One cam should suit both quarter-turn locks on our cleaning robot, on the battery drawer and on the rear door. Measure from the lock's axis. The lock's shaft ends in an 8 mm square, 3.9 mm long with 1 mm corners, and an M5 screw in its end holds the cam.

On the drawer the cam turns down through a slot in a steel plate, whose faces are 32 and 36 mm from the axis. The slot is 6.1 mm wide across the cam's thickness. It must hold a 24 kg drawer against a sideways jolt of 1 g, 240 N. On the door the cam slides behind a plastic lip that starts 31 mm from the axis, in a pocket with a radius of 43 mm. Users turn it daily, sometimes with wet hands. Two per robot, 600 a year.

The tip reaches 41 mm from the axis. That takes it 5 mm past the far face of the drawer's plate and 10 mm behind the door's lip, and leaves 2 mm in the pocket.

A flat piece with round ends is enough, 50 × 18 mm, laser-cut from 4 mm stainless 304. The jolt bends it at the square hole, where 9.8 mm of width is left: 240 × 30 / 26 = 277 MPa. That is past the yield of 304, about 205 MPa, so it may take a slight set. Fully yielded, the section still holds 8.0 N m against 7.2. It has 2.1 mm of play in the slot.

The square hole is 8.2 mm. The cam is 0.1 mm thicker than the square is long, so the screw clamps the cam itself and it doesn't rattle. Sheet sold as 4 mm can be more than 0.1 mm thin, and the screw would then stop on the square and leave the cam loose: measure the sheet before it is cut, and use none under 3.95 mm. Tumbling takes the burrs off, so it slides over the plastic lip without cutting it.

The model, in CadQuery:

```python
"""Lock cam."""

import cadquery as cq

LOCK_GRIP = 25.2
PLATE_T = 4

plate = (
    cq.Workplane("XY", origin=(16, 0, -LOCK_GRIP - PLATE_T))
    .slot2D(50, 18)
    .extrude(PLATE_T)
)
square = (
    cq.Workplane("XY", origin=(0, 0, -30))
    .rect(8.2, 8.2)
    .extrude(30)
    .edges("|Z")
    .fillet(0.5)
)

result = plate.cut(square)
```
